Five hose sheaves, stacked one on another, turn on this axle and travel along a rock drill's feed. The axle stands square on a 25.4 mm steel trolley plate and can be held only from below, through one 17.5 mm hole. From the plate's top face the stack takes up 230 mm; each sheave has a 50.2 mm bore and must turn freely.

Allow 1 kN of side pull from each hose, with vibration, water and drilling mud. The sheaves must come off upward when a hose is changed. Two feeds on each of 40 machines a year make 80 axles.

I make the axle a headed pin, so that one piece both carries the sheaves and keeps them on. It is turned from 42CrMo4, 49.9 mm across, which leaves 0.3 mm in the sheaves' bores. The shank is 230.5 mm long: half a millimetre over the stack, so tightening cannot clamp the sheaves. The head is 66 mm across and 8 mm thick.

An M16 thread, 32 mm deep in the foot, takes one bolt through the trolley. Five hoses pull with 5 kN at a mean height of 115 mm, or 0.58 kNm. That bends the foot with about 48 MPa. A bolt clamping with 100 kN presses the foot down on a ring 47.9 mm across outside and 17.5 mm inside. Its edge begins to lift at 100 kN x (47.9² + 17.5²) / (8 x 47.9) mm, or 0.68 kNm: only 1.2 times the load, though the axle would tip over only at 2.4 kNm. With less than 85 kN of clamp the edge opens at full pull, so the bolt must be of class 10.9 and set with a torque wrench. Undoing it frees axle and sheaves together.

The model, in CadQuery:

```python
"""Drum axle, with Z up from the trolley plate's top face.

The sizes and the function for pins also serve the machine's other pins, which sit in lugs, forks and cheeks. A screwed
plate, the flag or on sheave pins a cap, keeps them in and from turning. The drum axle has none of these."""

import cadquery as cq

T13 = 12.7
T25 = 25.4
T38 = 38.1
PLAY = 0.1
END_PLAY = 0.5
PIVOT, EYE_PIN, TILT_PIN, SHEAVE_PIN = 80, 60, 50, 30
PIN_HEAD, PIN_RIM = 8, 8
HEAD_ROOM, WELDED_PLAY = 3, 2  # for the scatter of plate and welds: under a pin's head, and beside what turns between welded lugs
BUSH_FLANGE = 5
TILT_FLANGE = 4.5
LUG_LOW, LUG_HIGH = -T38 - BUSH_FLANGE, 2 * T38 + BUSH_FLANGE + WELDED_PLAY  # the lugs under and over a pair of bushed tongues
EYE_WIDTH = 94
LUG_AT = (EYE_WIDTH + WELDED_PLAY + T25) / 2
OUTER = 350
CHEEK_IN = OUTER / 2 + T38 + BUSH_FLANGE + END_PLAY
FORK_IN = 105
FORK_FIT = FORK_IN - WELDED_PLAY / 2  # half the width of what turns in a fork
TILT_CHEEK_AT = FORK_FIT - TILT_FLANGE - T25 / 2
SHEAVE_WIDTH = 34
SHEAVE_GAP = SHEAVE_WIDTH + 2 * END_PLAY
HOSE_SHEAVE = (400, 46)
DRILL_HOSES = 5
PINS = {
    "Pivot pin": (PIVOT, LUG_HIGH - LUG_LOW + T38),
    "Lift pin": (PIVOT, 2 * (CHEEK_IN + T38)),
    "Eye pin": (EYE_PIN, 2 * LUG_AT + T25),
    "Tilt pin": (TILT_PIN, 2 * (FORK_IN + T25)),
    "Crank pin": (TILT_PIN, 2 * TILT_CHEEK_AT + T25),
    "Sheave pin": (SHEAVE_PIN, SHEAVE_GAP + 2 * T13),
    "Drum axle": (TILT_PIN, DRILL_HOSES * HOSE_SHEAVE[1]),
}


def flag_screws(diameter):
    return [(0, s * (max(diameter, EYE_PIN) / 4 - 0.5)) for s in (-1, 1)]


def pin(diameter, grip, thread=0, room=HEAD_ROOM):
    """A headed pin, from its tip, which is tapped for the two screws of a flag, or with one thread in its middle."""
    radius, length = (diameter - PLAY) / 2, grip + room
    body = (
        cq.Workplane("XZ")
        .polyline([(0, 0), (radius - 1, 0), (radius, 1), (radius, length), (diameter / 2 + PIN_RIM, length), (diameter / 2 + PIN_RIM, length + PIN_HEAD), (0, length + PIN_HEAD)])
        .close()
        .revolve(360, (0, 0), (0, 1))
    )
    tapped = (
        cq.Workplane("XY")
        .pushPoints([(0, 0)] if thread else flag_screws(diameter))
        .circle((thread or 12) / 2)
        .extrude(max(2 * thread, 28))
    )
    return body.cut(tapped)


result = pin(*PINS["Drum axle"], 16, END_PLAY)
```
